Design the swivelling spout of an air-atomising nozzle. All positions are from the swivel centre, angles from straight down.

The housing gives a spherical seat of 8 mm radius over an 8 mm liquid well. A seal bears on the sphere up to 43 degrees and another from 85 degrees; spray air at 4 to 7 bar surrounds the sphere between them. The spout tilts 15.6 degrees every way, and its air entries must never touch either seal.

A clamp plate, its top 4.7 mm above the centre, has a 14 mm opening and presses with 570 N through a cone of 20 degrees a side.

Inside goes a liquid tube: 3.03 mm press shank, 3.8 mm collar 1 mm high, then 3 mm diameter, ending 10.5 mm above the collar's underside. Air must flow round it and meet the liquid inside the spout.

The spout may rise 21 mm and takes 30 N at its tip. Wet, 100 °C; 3,000 a year.

Air entries have 42 degrees of sphere to live in. A 1 mm hole covers 3.6 degrees each side of its axis and moves 15.6 each way. At 64.5 degrees its mouth sweeps from 45 to 84 and clears both seals. Four holes feed the air evenly.

They open into a 4 mm gallery, which leaves 0.5 mm all round the 3 mm tube. The gallery's floor, 3.5 mm below the centre, takes the tube's collar, and a 3 mm reamed hole below it gives 4.3 mm of press fit.

Liquid and air meet at the foot of a 6 mm recess, 7.5 mm deep, in the spout's end. The spout is 8.5 mm across, its neck stays above the clamp plate at full tilt, and its top is 15.5 mm up. A 0.8 mm radius eases the neck.

Brass C360 suits the wet and turns to a smooth sphere. It takes two chuckings, then the air holes are drilled in a jig.

CAD program (OpenSCAD, mm):

```openscad
// Ball nozzle.

$fn = 96;

EDGE = 0.3;
DRILL_POINT = 118;
BALL_D = 16;
SPOUT_D = 8.5;
SPOUT_TOP = 15.5;
SPOUT_BLEND = 0.8;
MOUTH_D = 6;
MOUTH_DEPTH = 7.5;
GALLERY_D = 4;
GALLERY_FLOOR = -3.5;
BALL_FOOT = -7.8;
AIR_HOLES = 4;
AIR_HOLE_D = 1;
AIR_HOLE_ANGLE = 64.5;
AIR_HOLE_DEPTH = 6.5;
JET_D = 3;

eps = 0.01;

function point_length(d) = d / 2 / tan(DRILL_POINT / 2);

// A blind hole down from z = 0, with the drill's point.
module drilled(d, depth) {
    rotate_extrude()
        polygon([
            [0, eps],
            [0, -depth - point_length(d)],
            [d / 2, -depth],
            [d / 2, eps]
        ]);
}

// Ball and spout, with the blend between them and the spout's outer chamfer.
module section() {
    offset(r = -SPOUT_BLEND) offset(delta = SPOUT_BLEND) {
        circle(d = BALL_D);
        polygon([
            [-SPOUT_D / 2, 0],
            [SPOUT_D / 2, 0],
            [SPOUT_D / 2, SPOUT_TOP - EDGE],
            [SPOUT_D / 2 - EDGE, SPOUT_TOP],
            [-SPOUT_D / 2 + EDGE, SPOUT_TOP],
            [-SPOUT_D / 2, SPOUT_TOP - EDGE]
        ]);
    }
}

module body() {
    rotate_extrude()
        intersection() {
            section();
            translate([0, BALL_FOOT])
                square([BALL_D, SPOUT_TOP - BALL_FOOT + 1]);
        }
}

module air_holes() {
    for (k = [0 : AIR_HOLES - 1])
        rotate([0, 0, 45 + 360 / AIR_HOLES * k])
            rotate([0, 180 - AIR_HOLE_ANGLE, 0])
                translate([0, 0, BALL_D / 2 - AIR_HOLE_DEPTH])
                    cylinder(d = AIR_HOLE_D, h = AIR_HOLE_DEPTH + eps);
}

difference() {
    body();

    // Mouth and its chamfer
    translate([0, 0, SPOUT_TOP]) {
        drilled(MOUTH_D, MOUTH_DEPTH);
        translate([0, 0, -EDGE - eps])
            cylinder(r1 = MOUTH_D / 2 - eps, r2 = MOUTH_D / 2 + EDGE + eps, h = EDGE + 2 * eps);
    }

    // Gallery
    translate([0, 0, GALLERY_FLOOR])
        cylinder(d = GALLERY_D, h = SPOUT_TOP - GALLERY_FLOOR);

    // Jet
    translate([0, 0, BALL_FOOT - eps])
        cylinder(d = JET_D, h = -BALL_FOOT + eps);

    air_holes();
}
```
